One shaft is to carry motor rotor, worm and brake. Stations run from mid-worm toward the motor.

- Wheel: 32 teeth, normal module 1.5, 20 degrees, 34 mm between axes, ratio 16:1, right-handed
- Needle bearing without inner ring for a 10 mm shaft: -26 to -16
- Seal lip for 24 mm: 27 to 34. The worm is wound in through it.
- Bearing 6203 (17 mm bore): 35 to 47, held by a circlip
- Rotor, 16 mm bore, pressed on: 82 to 172
- Bearing 6201 (12 mm bore): from 199
- Brake hub, 10 mm bore, 3 mm key, circlip: 215 to 226

It turns at 1,350 rpm with 2 N m, and 4 at the start. The worm's axial force is 0.9 kN toward the motor, and at worst 1.65 kN either way. The shop has no thread grinder. 600 a year.

Cutting the worm on the motor shaft saves a coupling and keeps rotor and worm in line. 16MnCr5 is turned with grinding stock and the worm end is case-hardened, because both the flanks and the needle bearing's raceway need a hard skin. Seats are ground. The flanks are polished, as they cannot be ground here.

Two starts at 8.89 degrees give 16:1 and a 19.4 mm pitch diameter at the 34 mm centres. The worm is then 22.4 mm outside, so it passes the 24 mm seal lip. It keeps its full diameter over 22.6 mm, with a bearing on either side to hold it in mesh.

From the 24 mm seal land the diameters fall toward the brake: 17, 16, 12 and 10 mm. Both ball bearings, rotor and hub therefore go on from that end. The land's shoulder takes the worm's thrust toward the motor into the 6203, with a grinding relief in the corner. The circlip takes it the other way.

The part in CadQuery (millimetres):

```python
"""Worm shaft."""

from math import cos, hypot, pi, radians, tan
import cadquery as cq

TIGHT = 0.01  # k6 under a bearing
PRESS = 0.04
CLEAR = 0.2
FRONT_BEARING = (17, 40, 12)  # 6203
REAR_BEARING = (12, 32, 10)  # 6201
TIP_BEARING = (10, 14, 10)  # HK 1010, its needles on the hardened and ground tip
SHAFT_SEAL = (24, 35, 7)  # DIN 3760
CENTRES = 34
MODULE, TEETH, STARTS, PRESSURE_ANGLE = 1.5, 32, 2, 20
LEAD_ANGLE = 8.89
WORM_PITCH = round(pi * MODULE / cos(radians(LEAD_ANGLE)), 3)
WORM_LEAD = STARTS * WORM_PITCH
WHEEL_PITCH_D = MODULE * TEETH / cos(radians(LEAD_ANGLE))
WORM_D = round(2 * CENTRES - WHEEL_PITCH_D + 2 * MODULE, 2)
TOOTH_DEPTH = 2.25 * MODULE
WORM_LENGTH, WORM_GAP = 26, 1.1  # the gap is the groove's width at its root
FLANGE_S = 44
SPIGOT_H = 3
WORM_ROOM_END = 16
SHIELD_S = 199
STACK = 90
STACK_S = 82
ROTOR_BORE = 16
FRONT_BEARING_S = FLANGE_S + SPIGOT_H - FRONT_BEARING[2]
TIP_S = -WORM_ROOM_END - TIP_BEARING[2]
WORM_NECK_D, SEAL_LAND_S = 15.5, 22
GRIND_RELIEF = (0.8, 0.3)  # radius and depth, at the front bearing's shoulder
FRONT_CLIP, HUB_CLIP = (16.2, 22, 1), (9.6, 14, 1)  # DIN 471: groove, outside, thickness
CLIP_GROOVE = 1.1
BRAKE_HUB_S, BRAKE_HUB_L, BRAKE_HUB_BORE = 215, 11, 10
BRAKE_KEY = (3, 8, 1.8)  # DIN 6885
SHAFT_END_S = 231


def chamfered(rows):
    """The corners of an outline, with each chamfer as two."""
    out = []
    for k, (d, z, *c) in enumerate(rows):
        for other in (rows[k - 1], rows[(k + 1) % len(rows)]) if c else ():
            part = c[0] / hypot((other[0] - d) / 2, other[1] - z)
            out.append((d + (other[0] - d) * part, z + (other[1] - z) * part))
        out += [] if c else [(d, z)]
    return out


def half_section(rows):
    """The half section of a turned piece, to be revolved about Z."""
    return cq.Workplane("XZ").polyline([(d / 2, z) for d, z in chamfered(rows)]).close()


def groove_turns(crest_d, root_d, gap, angle, lead, first, last, starts=1):
    """A right-handed groove as single turns, a pitch apart, numbered from the one that starts on +X at z = 0."""
    over = 0.2 if crest_d > root_d else -0.2
    mouth = gap / 2 + abs((crest_d - root_d) / 2 + over) * tan(radians(angle / 2))
    rim, root = crest_d / 2 + over, root_d / 2
    section = cq.Wire.makePolygon(
        [cq.Vector(root, 0, -gap / 2), cq.Vector(rim, 0, -mouth), cq.Vector(rim, 0, mouth), cq.Vector(root, 0, gap / 2)],
        close=True)
    turn = cq.Solid.sweep(section, [], cq.Wire.makeHelix(lead, lead, crest_d / 2), makeSolid=True, isFrenet=True)
    return [turn.moved(cq.Location(cq.Vector(0, 0, k * lead / starts))) for k in range(first, last)]


SPIGOT_S = FLANGE_S + SPIGOT_H


def key_seat(key, shaft_d, z):
    """A round-ended seat, as of DIN 6885, on the +X side of a shaft."""
    width, length, depth = key
    return cq.Workplane("YZ", origin=(shaft_d / 2 - depth, 0, z)).slot2D(length, width, 90)


TIP_D, FRONT_SEAT_D, REAR_SEAT_D = TIP_BEARING[0] - TIGHT, FRONT_BEARING[0] + TIGHT, REAR_BEARING[0] + TIGHT
ROTOR_SEAT_D, HUB_SEAT_D = ROTOR_BORE + PRESS, BRAKE_HUB_BORE - TIGHT
HUB_CLIP_S = BRAKE_HUB_S + BRAKE_HUB_L
SHAFT_WORM_END = [
    (0, TIP_S + 0.5), (TIP_D, TIP_S + 0.5, 0.8), (TIP_D, 1 - WORM_ROOM_END), (WORM_NECK_D, 1 - WORM_ROOM_END), (WORM_D, 1.7 - WORM_LENGTH / 2),
    (WORM_D, WORM_LENGTH / 2 - 1.7), (WORM_NECK_D, WORM_LENGTH / 2 + 2), (WORM_NECK_D, SEAL_LAND_S - 2), (SHAFT_SEAL[0] - 2, SEAL_LAND_S + 1),
    (SHAFT_SEAL[0], SEAL_LAND_S + 3), (SHAFT_SEAL[0], FRONT_BEARING_S, 0.3)]
SHAFT_MOTOR_END = [
    (FRONT_SEAT_D, FRONT_BEARING_S), (FRONT_SEAT_D, SPIGOT_S), (FRONT_CLIP[0], SPIGOT_S), (FRONT_CLIP[0], SPIGOT_S + CLIP_GROOVE),
    (FRONT_BEARING[0] - CLEAR, SPIGOT_S + CLIP_GROOVE), (FRONT_BEARING[0] - CLEAR, STACK_S), (ROTOR_SEAT_D, STACK_S), (ROTOR_SEAT_D, STACK_S + STACK),
    (ROTOR_BORE - 1, STACK_S + STACK + 2), (ROTOR_BORE - 1, SHIELD_S, 0.3), (REAR_SEAT_D, SHIELD_S), (REAR_SEAT_D, BRAKE_HUB_S, 0.3),
    (HUB_SEAT_D, BRAKE_HUB_S), (HUB_SEAT_D, HUB_CLIP_S), (HUB_CLIP[0], HUB_CLIP_S), (HUB_CLIP[0], HUB_CLIP_S + CLIP_GROOVE),
    (HUB_SEAT_D, HUB_CLIP_S + CLIP_GROOVE), (HUB_SEAT_D, SHAFT_END_S, 0.5), (0, SHAFT_END_S)]
BRAKE_KEY_S = BRAKE_HUB_S + BRAKE_HUB_L / 2
RELIEF_D, RELIEF_S = FRONT_BEARING[0] - 2 * GRIND_RELIEF[1], FRONT_BEARING_S + GRIND_RELIEF[0] - 0.05

# The hardened flanks are polished to Ra 0.4, with 0.2 of backlash in all, where a thread grinder would finish them
shaft = half_section(SHAFT_WORM_END + SHAFT_MOTOR_END).revolve(360, (0, 0, 0), (0, 1, 0))
shaft = shaft.cut(cq.Solid.makeTorus(
    RELIEF_D / 2 + GRIND_RELIEF[0], GRIND_RELIEF[0], cq.Vector(0, 0, RELIEF_S), cq.Vector(0, 0, 1)))
seal_land = cq.Workplane("XY", origin=(0, 0, SEAL_LAND_S - 2)).circle(WORM_D).extrude(WORM_LEAD)
for turn in groove_turns(WORM_D, WORM_D - 2 * TOOTH_DEPTH, WORM_GAP, 2 * PRESSURE_ANGLE, WORM_LEAD, -5, 4, STARTS):
    shaft = shaft.cut(cq.Workplane(obj=turn).cut(seal_land, clean=False), clean=False)
shaft = shaft.cut(key_seat(BRAKE_KEY, BRAKE_HUB_BORE, BRAKE_KEY_S).extrude(BRAKE_KEY[0]), clean=False)

result = shaft
```
